The lower shell is the tub of a mains-powered bench heater for sample tubes. It stands on 3.5 mm feet. Positions are in mm from the heating block's vertical axis (forward, sideways); heights are from the bench.

- Steel plate with the block: screwed at ±24, ±62, height 25. A 60 mm fan hangs under it, down to height 10, and needs air from below and a way out.
- Upper shell: rests on the rim at 39.5. Its lip surrounds the tub, 191.6 x 181.6 inside. Screws from below at -54.5, ±60, height 62, and at 87, ±71.7, height 37.
- Power board: centre 76, -20, height 12.5, holes at ±20, ±39.
- Cord bush and fuse holder at the rear: 12 mm holes with flats 10.8 apart, wall 0.8 to 2.4.

The lid's clamp presses the plate down with 190 N and pulls the upper shell up equally. Users lift 2 kg by that lip. We need 1,500 a year.

Mains wiring and a hot block sit in this tub, so I mould it in PC-ABS V0 with 2.5 mm walls.

The clamp's load closes through the tub: down on four bosses, up on four towers. The rear pair takes 190 x 87 / 141.5 = 117 N, or 58 N each. The towers are cored from below to 2.5 mm under their tops. Short screws then reach the upper shell, and no thick plastic is left to sink.

Cord bush and fuse holder snap into a flat at the rear that is only 2 mm thick, inside their 2.4 mm limit. Their holes and nine outlet slots share that flat, so one side action forms them all.

Air enters through floor slots under the fan. A low ring round them ends 0.5 mm below the fan, so that it draws little warm air from inside.

Six recesses, 25 mm wide, reach 5.5 mm in from the lip's outer edge and let fingers under it. Small holes in the front of the floor let drips out.

CAD program (build123d, mm):

```python
"""Lower shell. x points forward and z up from the bench; the heating block's axis stands at x = -23, y = 0."""

import functools
import math
from build123d import *

sin, cos, tan = (lambda a, f=f: f(math.radians(a)) for f in (math.sin, math.cos, math.tan))
UP = (Align.CENTER, Align.CENTER, Align.MIN)
CUT = Mode.SUBTRACT
CASE = dict(front=98, front_r=540, rear=-97, rear_r=1500, half=92.5, widest=8, side_r=390, corners=(12, 10))
WALL = 2.5
FLOOR = 3.5
SEAM = 39.5
DECK = 79.5
TUB = [(FLOOR, 10.5), (12, 6.5), (21, 3.9), (30, 2.5), (SEAM, 1.9)]  # height, inset
GRIPS, GRIP_W, GRIP_IN, GRIP_R = (1, -31, -63), 25, 5.5, 4  # finger recesses, which vent under the lip
BOSS, PILOT, CLEAR = 6.2, 2.3, 3.4  # for 2.9 mm and M3 screws
TOWERS = [(x, s * y, z) for x, y, z in ((-77.5, 60, 62), (64, 71.7, 37)) for s in (-1, 1)]
REAR = Plane((-89.5, 0, 18.5), (0, -1, 0), (-cos(1), 0, -sin(1)))  # flat for cord, fuse and air outlet
REAR_W, REAR_WALL = 104, 2  # the cord bush takes a wall of 0.8 to 2.4
CORD_AT, FUSE_AT = REAR * Pos(-18, 0), REAR * Pos(-41, 0)
POWER_AT = Pos(53, -20, 12.5)
POWER_HOLES = [(x, y) for x in (-20, 20) for y in (-39, 39)]
BLOCK_X = -23
BLOCK = (84, 144, 38)
BLOCK_Z = DECK - BLOCK[2]
STANDOFF = 13.5
CARRIER, CARRIER_HOLES = (70, 138, 3), [(x, y) for x in (-24, 24) for y in (-62, 62)]
CARRIER_Z = BLOCK_Z - STANDOFF - CARRIER[2]
TUB_TOWERS = TOWERS + [(BLOCK_X + x, y, CARRIER_Z) for x, y in CARRIER_HOLES]
FAN = (60, 15)


def plan(z, inset, front, front_r, rear, rear_r, half, widest, side_r, corners):
    """The outline of a shell at height z, set in by inset."""
    side, points = Vector(widest, half - side_r), []
    for middle, radius, corner, way in ((front - front_r, front_r, corners[0], 1), (rear + rear_r, rear_r, corners[1], -1)):
        end = Vector(middle, 0)
        a, b, c = side_r - inset - corner, radius - inset - corner, (end - side).length
        out = (end - side).normalized().rotate(Axis.Z, -way * math.degrees(math.acos((a * a + c * c - b * b) / (2 * a * c))))
        centre = side + out * a
        along = (centre - end).normalized()
        points += [end + Vector(way * (radius - inset), 0), *(centre + v.normalized() * corner for v in (along, along + out, out))][::way]
    points.insert(4, side + Vector(0, side_r - inset))
    ring = [(p.X, p.Y, z) for p in points] + [(p.X, -p.Y, z) for p in points[-2::-1]]
    nose = Edge.make_line(ring[15], ring[1]) if front_r > 1e4 else Edge.make_three_point_arc(ring[15], ring[0], ring[1])
    return Face(Wire([*(Edge.make_three_point_arc(*ring[k:k + 3]) for k in range(1, 14, 2)), nose]))


def post(d, height, draft=0.6, mode=Mode.ADD):
    """A drafted round, d across where it starts; it rises, or hangs if height is negative."""
    Cone(d / 2, d / 2 + abs(height) * tan(draft), abs(height), rotation=(180 * (height < 0), 0, 0), align=UP, mode=mode)


def turned(*profile):
    """A solid of revolution about z from points (r, z) or (r, z, corner radius)."""
    with BuildPart() as part:
        with BuildSketch(Plane.XZ) as section:
            Polygon(*[p[:2] for p in profile], align=None)
            for r, z, corner in (p for p in profile if len(p) > 2):
                fillet(section.vertices().sort_by_distance((r, z))[0], corner)
        revolve(axis=Axis.Z)
    return part.part


def pilot(depth):
    """Cuts a cored hole for a tapping screw."""
    post(PILOT + 0.1, depth, -0.55, CUT)


def slab(x, y, z, corner, holes=(), d=CLEAR, taper=0):
    """A plate on z = 0 with round corners and holes."""
    with BuildPart() as part:
        with BuildSketch():
            RectangleRounded(x, y, corner)
            for at in holes:
                with Locations(at):
                    Circle(d / 2, mode=CUT)
        extrude(amount=z, taper=taper)
    return part.part


@functools.cache
def tub_form(wall):
    """The lower shell's outside, or what lies wall inside it."""
    with BuildPart() as recesses:
        for x in GRIPS:
            turn = math.degrees(math.asin((CASE["widest"] - x) / CASE["side_r"]))
            with Locations(Pos(CASE["widest"], CASE["half"] - CASE["side_r"], SEAM + 1) * Rot(0, 0, turn) * Pos(0, CASE["side_r"] - GRIP_IN + 10)):
                add(slab(GRIP_W + 2 * wall, 20 + 2 * wall, -SEAM, GRIP_R + wall, taper=-1))
        mirror(about=Plane.XZ)
        with BuildSketch(REAR.offset(-wall * REAR_WALL / WALL)), Locations((0, 6)):
            Trapezoid(REAR_W + 2 * wall, 36 + 2 * wall, 89)
        extrude(amount=15)
    with BuildPart() as form:
        loft([plan(z, inset + wall, **CASE | dict(corners=(10.2 - wall, 8.2 - wall))) for z, inset in TUB])
        if wall:
            split(bisect_by=Plane.XY.offset(FLOOR + wall))
        fillet(form.edges().group_by(Axis.Z)[0], 2 - wall / 3)
        add(recesses.part, mode=CUT)
    return form.part


BUSH_HOLE = 12  # panel hole, diameter
BUSH_FLATS = 10.8  # panel hole, across its two flats

board_bosses = [POWER_AT * Pos(at) for at in POWER_HOLES]
with BuildPart() as room:
    add(tub_form(WALL))
    with Locations(board_bosses):
        post(BOSS, -10, mode=CUT)
    with Locations((BLOCK_X, 0, CARRIER_Z - FAN[1] - 0.5)):  # duct up to the fan
        add(turned((28.3, -4), (30.2, -4), (30, 0), (28.5, 0)), mode=CUT)
with BuildPart() as shell:
    add(tub_form(0))
    add(room.part, mode=CUT)
    add([Pos(x, y) * turned((0, FLOOR + 2), (5.1 + z * tan(0.6), FLOOR + 2), (5.1, z), (0, z)) for x, y, z in TUB_TOWERS])
    add([Pos(x, y) * turned((0, 0), (3.1 + z * tan(0.6), 0), (3.1, z - WALL), (CLEAR / 2, z - WALL), (CLEAR / 2, z), (0, z)) for x, y, z in TUB_TOWERS], mode=CUT)
    with Locations(board_bosses):
        pilot(-7)
    with BuildSketch():  # air inlet, and small holes at the front for drips
        for x in range(-24, 25, 6):
            with Locations((BLOCK_X + x, 0)):
                SlotOverall(2 * math.sqrt(27**2 - x**2), 3, rotation=90)
        with Locations((81, 0)), GridLocations(0, 6, 1, 9):
            Circle(1.25)
    extrude(amount=FLOOR + WALL + 1, mode=CUT)
    with BuildSketch(CORD_AT, FUSE_AT):
        Circle(BUSH_HOLE / 2)
        Rectangle(BUSH_HOLE, BUSH_FLATS, mode=Mode.INTERSECT)
    with BuildSketch(REAR), Locations((21, 6.5)), GridLocations(6, 0, 9, 1):  # air outlet
        SlotOverall(21, 4, rotation=90)
    extrude(amount=4, both=True, mode=CUT)

result = shell.part
```
